- A swing arm carries a robot's drive wheel and is also its gearbox. This part closes the outboard side.
- Datum: motor axis, z = 0 at the motor's face, z outboard, x toward the wheel axle, y up.
- Gearbox rim at z = 13, wall 2 mm, with screw posts at (10, 15), (33, −19.5) and (80.3, 0).
- Two 2 mm gear pins at (14.0, −7.1) and (31.1, 5.1) end at z = 14.9. The axle's 8 mm end at (55, 0) needs a bearing. The motor's pinion ends at z = 7.8 and must not creep off its shaft.
- The arm pivots on a 4 mm pin at the datum, held in a fixed wall at z = 17.2 to 19.4.
- A spring pulls 11 N toward +x, 36.5 mm above the pivot, at z = 14.6.
- After a drop of 28 degrees the arm must press a switch lever, whose tip stands at x = 19.3, y = 34, z = 9.5.
- Wheel load 18.6 N, centred at z = −10; the axle's inner bearing is centred at z = −0.3. Dust outside, grease inside.
- Make 300,000 a year.

The wheel overhangs its inner bearing, so the lid's bearing takes about 18.6 × 9.7 / 14.3 = 13 N. On 8 mm diameter and 2 mm width that is 0.8 MPa, which a plain bore in glass-filled PA6 can carry.

The lid is a 2 mm plate, moulded in one with all that must keep its place to the pivot. The spring's horn is 10 mm wide and 3.2 mm thick. About 23 mm below the hook it sees 11 × 23 / 53 = 5 MPa. A lug on its tip reaches inboard to the switch.

A lip 0.8 mm deep laps inside the rim against dust. Raised caps make the gear-pin seats blind, so the pins can't walk out. A hollow post ends 0.5 mm from the pinion and keeps it in mesh. The pivot pin is pressed into an 11 mm boss.

The model, in build123d:

```python
"""Left arm lid."""

import functools
import math
from build123d import *

WALL = 2.0
DRAFT, TALL_DRAFT = 1.0, 0.6
SMALL_CLEAR = 2.5
SMALL_BOSS = 5.0
WHEEL_D = 70.0
WHEEL_W = 18.0
TRACK = 230.0
AXLE_Z = WHEEL_D / 2
ARM_L = 55.0
ARM_X = TRACK / 2 + WHEEL_W / 2 + 1  # the motor's face, from which the arm's own z runs outboard
ARM_DEEP = 13.0
ARM_PIN = 4.0
HORN_W, HORN_T, HORN_R = 10.0, 3.2, 36.5
WHEEL_STAGES = ((0.5, 13, 50), (0.6, 14, 56), (0.8, 13, 48))  # module, pinion, wheel
GEAR_PIN = 2.0
WELL = (101.8, 144.4, -76.0, 41.0)  # outside of the wheel well: x0, x1, y0, y1
ARM_ROOF = 60.0
HORN_NOTCH = 1.4
LUG_FACE, LUG_L = 2.0, 5.5  # on the horn; it presses the wheel-drop switch in the arm's last 2.7 degrees
CAN_SHAFT = 2.3


def polar(r, angle, at=(0, 0)):
    return at[0] + r * math.cos(math.radians(angle)), at[1] + r * math.sin(math.radians(angle))


def slope(height, draft=DRAFT):
    return height * math.tan(math.radians(draft))


def facing_up(wire):
    face = Face(wire)
    return face if face.normal_at().Z > 0 else -face


def poly(points, r=0):
    face = facing_up(Wire.make_polygon([(*p, 0) for p in points]))
    return facing_up(face.fillet_2d(r, face.vertices()).outer_wire()) if r else face


def rect(x0, x1, y0, y1, r=0):
    (x0, x1), (y0, y1) = sorted((x0, x1)), sorted((y0, y1))
    return poly([(x0, y0), (x1, y0), (x1, y1), (x0, y1)], r)


def path(*points):
    """A closed outline. A point in a list lies on an arc between its neighbours."""
    spots, edges = [*points, points[0]], []
    for k, spot in enumerate(spots[1:], 1):
        if isinstance(spots[k - 1], list):
            edges.append(Edge.make_three_point_arc(spots[k - 2], tuple(spots[k - 1]), spot))
        elif not isinstance(spot, list):
            edges.append(Edge.make_line(spots[k - 1], spot))
    return facing_up(Wire(edges))


def hull(*circles, grow=0.0):
    """The band round circles (x, y, r), listed anticlockwise."""
    normals = []
    for (ax, ay, ar), (bx, by, br) in zip(circles, circles[1:] + circles[:1]):
        normals.append(math.degrees(math.atan2(by - ay, bx - ax) - math.acos((ar - br) / math.hypot(bx - ax, by - ay))))
    points = []
    for k, (x, y, r) in enumerate(circles):
        start, sweep = normals[k - 1], (normals[k] - normals[k - 1]) % 360
        points += [polar(r + grow, start, (x, y)), list(polar(r + grow, start + sweep / 2, (x, y))), polar(r + grow, start + sweep, (x, y))]
    return path(*points)


def prism(outline, z0, z1, draft=DRAFT):
    """The outline at z0, narrowing toward z1; a negative draft widens it."""
    start = Plane((0, 0, z0), (1, 0, 0), (0, 0, 1 if z1 > z0 else -1))
    solid = Solid.extrude(outline.moved(Location((0, 0, z0))), (0, 0, z1 - z0))
    return solid.draft([f for f in solid.faces() if abs(f.normal_at().Z) < 0.5], start, draft) if draft else solid


def post(at, d, z0, z1, draft=DRAFT):
    """A round of diameter d at z0, narrowing toward z1; a negative draft widens it."""
    start, high = Plane((*at, z0), (1, 0, 0), (0, 0, 1 if z1 > z0 else -1)), abs(z1 - z0)
    return Solid.make_cone(d / 2, d / 2 - slope(high, draft), high, start) if draft else Solid.make_cylinder(d / 2, high, start)


def pin(at, d, z0, z1):
    return post(at, d, z0, z1, 0)


ORIGIN = (0.0, 0.0)


def flat(shapes):
    return [s for item in shapes for s in (item if isinstance(item, list) else [item])]


def join(*shapes):
    add(flat(shapes))


def cut(*shapes):
    add(flat(shapes), mode=Mode.SUBTRACT)


def span(stage):
    return stage[0] * (stage[1] + stage[2]) / 2


def arm_centres():
    """Motor, first gear, second gear and axle, in the arm's own x and y."""
    a, b, c = map(span, WHEEL_STAGES)
    second = polar(c, 168, (ARM_L, 0))
    reach = math.hypot(*second)
    first = polar(a, math.degrees(math.atan2(second[1], second[0]) - math.acos((a * a + reach * reach - b * b) / (2 * a * reach))))
    return [ORIGIN, first, second, (ARM_L, 0.0)]


ARM_CENTRES = arm_centres()
ARM_SCREWS = [(10.0, 15.0), (33.0, -19.5), (ARM_L + 25.3, 0.0)]
FIRST_Z, SECOND_Z, AXLE_JOURNAL = 4.6, 2.6, 10.0
ARM_PIN_SEAT = ARM_DEEP - 0.3


def arm_outline(inset=0.0):
    _, first, second, axle = ARM_CENTRES
    return hull((0, 0, 13.5), (*first, 15.7), (*axle, 22.7), (*ARM_SCREWS[2], 3.6), (*axle, 22.7), (*second, ARM_ROOF - AXLE_Z - second[1]), grow=-inset)


@functools.cache
def arm_lid():
    """The outboard half, with the horn for the spring and the lug for the wheel-drop switch."""
    _, first, second, axle = ARM_CENTRES
    w, top = HORN_W / 2, ARM_DEEP + WALL
    horn = poly([(-w, 0), (w, 0), (w, HORN_R + 4), (-1, HORN_R + 4), (-1, HORN_R + 1.6), (HORN_NOTCH, HORN_R + 1), (HORN_NOTCH, HORN_R - 1), (-w, HORN_R - 3.5)])
    with BuildPart() as lid:
        join(prism(arm_outline(), ARM_DEEP, top), prism(horn, ARM_DEEP, ARM_DEEP + HORN_T), post(ORIGIN, 11, ARM_DEEP, WELL[1] - 2.6 - ARM_X))
        join(prism(rect(-0.9, LUG_FACE, HORN_R + 1.7, HORN_R + 3.9), ARM_DEEP, ARM_DEEP - LUG_L, TALL_DRAFT))
        lap = prism(arm_outline(WALL + 0.1), ARM_DEEP, ARM_DEEP - 0.8, 0) - prism(arm_outline(WALL + 1.1), ARM_DEEP, 0, 0)
        join(lap - [pin(p, SMALL_BOSS + 0.6, 0, ARM_DEEP) for p in ARM_SCREWS])
        join(post(first, 5, ARM_DEEP, FIRST_Z + 8), post(second, 5, ARM_DEEP, SECOND_Z + 9.6), [post(p, 5, top, top + 1.2) for p in (first, second)])
        join(post(ORIGIN, 6.4, ARM_DEEP, 8.3) - pin(ORIGIN, CAN_SHAFT + 0.9, 0, 11))  # keeps the pinion in mesh
        cut([pin(p, GEAR_PIN + 0.06, 0, top + 0.1) for p in (first, second)], pin(axle, AXLE_JOURNAL - 1.8, ARM_DEEP, top),
            pin(ORIGIN, ARM_PIN - 0.06, ARM_PIN_SEAT, top + 3))
        cut([pin(p, SMALL_CLEAR, ARM_DEEP, top) + pin(p, 4.5, top - 0.7, top) for p in ARM_SCREWS])
    return lid.part


result = arm_lid()
```
